The right side plate of a tracked mower is 3 mm steel with large windows. The strip left above them is only 31 mm high and bends sideways when someone leans on it. Design a stiffener for its inner face.

Measure inward from the plate's inner face, down from its top edge and rearward from the hood's rear edge.

- The hood ends at 0 and the box lid begins at 367.5 mm. Both lift off upwards and must stay free.
- The windows begin 31 mm down and must stay open.
- A lid screw lies 32 mm in and 16 mm down, and is driven along the plate. Keep 10 mm round its axis clear.
- No sharp edge where hands rest.
- Outdoors, in rain and wet grass.
- 600 a year.

The strip needs depth sideways, and there are 22 mm before the screwdriver's path. A 3 mm S235 angle gives that depth: a flange reaching 18 mm in at the plate's top edge, and a lip hanging 25 mm down. The lip stops 6 mm above the windows.

The bare strip has a second moment of 31 × 3³ / 12 = 70 mm⁴ against sideways bending. Plate strip and angle together have about 14,000 mm⁴.

The rail is 362 mm long, which leaves 3 mm to the hood and 2.5 mm to the lid. It is laser cut and bent once at 3 mm inside radius, so the edge under the hand is a rounded bend. Fingers also curl under the lip, so the flat blank is first brushed on both faces, or tumbled, which breaks every cut edge by 0.3 mm; the program doesn't draw this. The flange is welded to the plate and powder coated with the frame. A rolled angle would need cutting down to these unequal legs; a brake makes them directly.

CAD program (build123d, mm):

```python
"""Right top rail. The side plate's inner face lies at x = 0 and its top edge at z = 580; the hood's rear edge is at y = -79. x points inward and y to the rear."""

import math
from build123d import *

PLATE = 3
TOP = 580
LIP_WIDE, LIP_DEEP, LIP_ENDS = 18, 25, (-76, 286)  # the angle along the top of each side plate
ROPE_NOTCH_Y, ROPE_NOTCH = -10, 12


def blend(before, corner, after, r):
    """Start, middle, end and centre of the arc that rounds a corner."""
    p = Vector(*corner[:2])
    a, b = (Vector(*before[:2]) - p).normalized(), (Vector(*after[:2]) - p).normalized()
    half, inward = math.acos(a.dot(b)) / 2, (a + b).normalized()
    centre = p + inward * (r / math.sin(half))
    return p + a * (r / math.tan(half)), centre - inward * r, p + b * (r / math.tan(half)), centre


def outline(corners):
    """A face through corners (u, v) or (u, v, radius)."""
    if sum(a[0] * b[1] - b[0] * a[1] for a, b in zip(corners, corners[1:] + corners[:1])) < 0:
        corners = corners[::-1]
    runs = [blend(corners[i - 1], c, corners[(i + 1) % len(corners)], c[2])[:3] if len(c) > 2 else (Vector(*c),) for i, c in enumerate(corners)]
    edges = []
    for run, following in zip(runs, runs[1:] + runs[:1]):
        if len(run) == 3:
            edges.append(Edge.make_three_point_arc(*run))
        if (following[0] - run[-1]).length > 1e-6:
            edges.append(Edge.make_line(run[-1], following[0]))
    return Face(Wire(edges))


def beside(path, t):
    """The corners of a path that runs t to the left of this one."""
    points = [Vector(*p[:2]) for p in path]
    ways = [(b - a).normalized() for a, b in zip(points, points[1:])]
    return [tuple(p + Vector(-a.Y - b.Y, a.X + b.X) * (t / (1 + a.dot(b))))[:2] for p, a, b in zip(points, ways[:1] + ways, ways + ways[-1:])]


def folded(path, t, r=None):
    """The section of a sheet that lies to the left of path, bent at inside radius r; a third number is the radius of the path itself."""
    near, far = list(path), beside(path, t)
    for k, (a, b, c) in enumerate(zip(path, path[1:], path[2:]), 1):
        turn = (b[0] - a[0]) * (c[1] - b[1]) - (b[1] - a[1]) * (c[0] - b[0])
        radius = b[2] if len(b) > 2 else (r or t) + t * (turn > 0)
        near[k], far[k] = (*b[:2], radius), (*far[k], radius - math.copysign(t, turn))
    return outline(near + far[::-1])


def across(x):
    """The plane at x in which (y, z) are drawn."""
    return Plane.YZ.offset(x)


def lengthwise(y):
    """The plane at y in which (x, z) are drawn; it faces the front."""
    return Plane.XZ.offset(-y)


def block(x0, x1, y0, y1, r=0):
    return outline([(x, y, r) if r else (x, y) for x, y in ((x0, y0), (x1, y0), (x1, y1), (x0, y1))])


s = -1

with BuildPart() as angle:
    extrude(lengthwise(LIP_ENDS[1]) * folded([(0, TOP), (-LIP_WIDE, TOP), (-LIP_WIDE, TOP - LIP_DEEP)], PLATE), LIP_ENDS[1] - LIP_ENDS[0])
    if s > 0:  # the left rail, not built here, has a notch for the starter rope
        extrude(across(-LIP_WIDE) * block(ROPE_NOTCH_Y - ROPE_NOTCH / 2, ROPE_NOTCH_Y + ROPE_NOTCH / 2, TOP - 18, TOP + 10, 5),
                2 * PLATE + 2, mode=Mode.SUBTRACT)
    else:
        mirror(about=Plane.YZ, mode=Mode.REPLACE)

result = angle.part
```
